The topmost load terminal of a relay socket stands higher than the relay contact that it feeds, and a conductor for 10 A at 250 V must join them. It rests on the housing's floor, under 5.0 mm of free depth. From the top corner of the terminal's face, the contact's base sits 13.2 mm in and 22.8 mm down and is welded on from above. A bridge comb needs a 0.7 mm slot 17.45 mm down, between 3.6 and 7.3 mm in. The wire slopes down at 35° and wants a seat from 7.1 to 13.5 mm along it, 7.1 mm below the corner, square to the wire. The wire's spring pushes back against a hold 4.9 mm from this seat, 12.2 to 13.7 mm along. An insulating rib crosses below, its top 28.5 mm under the corner. A wall of the housing stands 10.4 mm in from the corner and reaches 15.9 mm below it. On the floor, above the wire's seat, lies a rail: its underside is 4.3 mm below the corner, square to the wire, and it ends 11.8 mm along. 500,000 a year are wanted.

The contact lies below the clamp but has to be entered from above, so the lead goes down past it, turns inward and comes up again: a J of copper, 3.5 mm wide and 0.8 mm thick. Its lowest edge is 28.3 mm under the corner, just clear of the rib. The inner end is bent over into a seat, 3.5 mm wide and 3.8 mm deep, for the weld; beyond the round of the bend, 2.3 mm of that depth is level.

The clamp's flange and the spring's tab are bent up from the same plate and face each other, so the clamping force stays in the bar. Where the plate leaves the clamp it narrows to 2.2 mm, and 10 A makes about 6 A/mm² over that short neck. Two flared prongs form the comb's slot.

The bar is stamped in a progressive die, with every bend to one side, and tinned.

CAD program (FreeCAD, mm):

```python
"""NO bar.

The brief's corner is at x = 25.9, z = 80.3; x runs outward and z up.
The housing's floor is at y = 2.5, and the bends rise from it toward -y.
CORNER and the terminal's other sizes are those of the lowest load terminal; on() shifts them to this one.
"""

from math import cos, radians, sin, tan
import FreeCAD as App
import Part
from FreeCAD import Vector

WIDTH = 6.4
SKIN = 0.7
PLAY = 0.2
SEAM = 0.15
BACK = WIDTH / 2
FLOOR = BACK - SKIN
LEDGE = 22.9
CORNER, STEP_X, STEP_Z, SLANT = (41.3, 41.7), 7.7, 19.3, 35
OUTPUTS = [(1, 0), (1, 1), (1, 2)]


def polar(centre, radius, angle):
    return centre[0] + radius * cos(radians(angle)), centre[1] + radius * sin(radians(angle))


def uv(u, v, *radius):
    return (*polar(polar(CORNER, -u, SLANT), v, SLANT + 90), *radius)


def on(terminal, points):
    side, step = terminal
    return [(side * (x - step * STEP_X), z + step * STEP_Z, *radius) for x, z, *radius in points]


def slanted(points):
    return [uv(*p) for p in points]


FUNNEL = 6.9
CLAMP_V = -7.1
RAIL_V, RAIL_T = -3.7, 0.6  # top and thickness of the rail on the housing's floor
CHAMBER_X = 30.9
TAB_U, TAB_V = (12.2, 13.7), -2.2
PIN_GAPS, FIRST_PIN = [3.78, 11.34, 5.04, 5.04], -12.5
PINS = [FIRST_PIN + sum(PIN_GAPS[:n]) for n in range(5)]
BAR_T, BAR_R, BAR_W, BAR_TOP, FLANGE_U, FLANGE_Y, TAB_Y = 0.8, 0.7, 3.5, 56, (FUNNEL + PLAY, 13.5), -1.5, -1.3
FLANGE_R, FLANGE_END_R, NO_LOW = 0.5, 2, 52
BEND_V = CLAMP_V + BAR_R
BAR_X = CHAMBER_X + 0.15
BAR_LOW = LEDGE + 0.1
BRIDGE_Z = 24.25
BRIDGE_SLOT = 0.7
BRIDGE_ROOT, BRIDGE_TIP, BRIDGE_LEAD = 34, 37.7, 0.6
CLIMBS = 20.35, 6.35  # for the bars of the two lower load terminals; not used here


def profile(points, origin, x_dir, y_dir):
    """Face within an outline; a point's third number is the radius of its corner."""
    corners = [origin + x_dir * p[0] + y_dir * p[1] for p in points]
    spans = []
    for i, (corner, point) in enumerate(zip(corners, points)):
        if len(point) == 3:
            radius = point[2]
            back = (corners[i - 1] - corner).normalize()
            ahead = (corners[(i + 1) % len(corners)] - corner).normalize()
            half = back.getAngle(ahead) / 2
            inward = (back + ahead).normalize()
            spans.append([corner + back * (radius / tan(half)),
                          corner + inward * (radius / sin(half) - radius),
                          corner + ahead * (radius / tan(half))])
        else:
            spans.append([corner])
    edges = []
    for last, span in zip(spans[-1:] + spans[:-1], spans):
        edges.append(Part.LineSegment(last[-1], span[0]).toShape())
        if len(span) == 3:
            edges.append(Part.Arc(*span).toShape())
    return Part.Face(Part.Wire(edges))


def bar_outline(terminal, lead):
    """Clamp plate and bridge fork of a terminal; the lead runs out from their inner edge and back."""
    (start, end), low, high = FLANGE_U, BRIDGE_Z - BRIDGE_SLOT / 2, BRIDGE_Z + BRIDGE_SLOT / 2
    top, mouth, flare = 2 * BRIDGE_Z - BAR_LOW, BRIDGE_TIP - BRIDGE_LEAD, BRIDGE_LEAD / 3
    fork = [(BRIDGE_TIP, BAR_LOW, 0.4), (BRIDGE_TIP, low - flare), (mouth, low), (BRIDGE_ROOT, low, 0.3),
            (BRIDGE_ROOT, high, 0.3), (mouth, high), (BRIDGE_TIP, high + flare), (BRIDGE_TIP, top, 0.4), (35.3, top, 0.4)]
    edge, root = RAIL_V - RAIL_T - SEAM, TAB_V - BAR_R
    plate = slanted([(end + 0.7, BEND_V + 0.35, 0.3), (end, BEND_V + 0.35, 0.3), (end, BEND_V), (start, BEND_V), (start, edge, 0.4),
                     (TAB_U[0], edge, 0.4), (TAB_U[0], root), (TAB_U[1], root), (TAB_U[1], root - 0.4, 0.3)])
    return on(terminal, fork + plate + [(BAR_X, 30.5, 0.4)]) + lead


def output_outline(step):
    """The lead climbs at 45 degrees to its relay pin; that of the top step goes down to it."""
    x, low, pin = BAR_X - step * STEP_X, BAR_LOW + step * STEP_Z, PINS[2 + step]
    left, right = pin - BAR_W / 2, pin + BAR_W / 2
    if step == 2:
        lead = [(x, NO_LOW + BAR_W, 0.4), (right, NO_LOW + BAR_W, 0.4), (right, BAR_TOP), (left, BAR_TOP), (left, NO_LOW, 0.4),
                (x + BAR_W, NO_LOW, 2), (x + BAR_W, low, 0.4)]
    else:
        climb, mitre = CLIMBS[step], BAR_W * tan(radians(22.5))
        lead = [(x, low + BAR_W, 0.4), (left + climb + mitre, low + BAR_W, 1), (right, low + climb + mitre, 1),
                (right, BAR_TOP), (left, BAR_TOP), (left, low + climb, 1), (left + climb, low, 1)]
    return bar_outline(OUTPUTS[step], lead)


def cage(terminal):
    """The clamp flange and, facing it, the tab for the spring's foot."""
    clamp = [uv(FLANGE_U[0], BEND_V, FLANGE_R), uv(FLANGE_U[1], BEND_V, FLANGE_END_R)]
    tab = [uv(u, TAB_V - BAR_R, FLANGE_R) for u in TAB_U[::-1]]
    return [(on(terminal, root)[::-terminal[0]], y) for root, y in ((clamp, FLANGE_Y), (tab, TAB_Y))]


def output_flanges(step):
    """The cage, and the seat of the load contact."""
    return cage(OUTPUTS[step]) + [([(PINS[2 + step] + side * BAR_W / 2, BAR_TOP, FLANGE_R) for side in (1, -1)], TAB_Y)]


outline = output_outline(2)
flanges = output_flanges(2)

bar = profile(outline, Vector(0, FLOOR, 0), Vector(1, 0, 0), Vector(0, 0, 1)).extrude(Vector(0, -BAR_T, 0))
for root, y in flanges:
    a, b = (Vector(x, FLOOR, z) for x, z, _ in root)
    outer = BAR_R + BAR_T
    outward = (a - b).cross(Vector(0, 1, 0)).normalize()
    section = profile([(-0.2, 0), (outer, 0, outer), (outer, FLOOR - y), (BAR_R, FLOOR - y), (BAR_R, BAR_T, BAR_R), (-0.2, BAR_T)],
                      b, outward, Vector(0, -1, 0))
    flange = section.extrude(a - b)
    for corner, (*_, radius) in zip((a, b), root):
        ends = [e for e in flange.Edges if abs(e.CenterOfMass.y - y) < 0.01 and abs(e.Length - BAR_T) < 0.001]
        nearest = min(ends, key=lambda e: e.CenterOfMass.distanceToPoint(corner))
        flange = flange.makeFillet(radius, [nearest])
    bar = bar.fuse(flange).removeSplitter()

result = bar
Part.show(result)
```
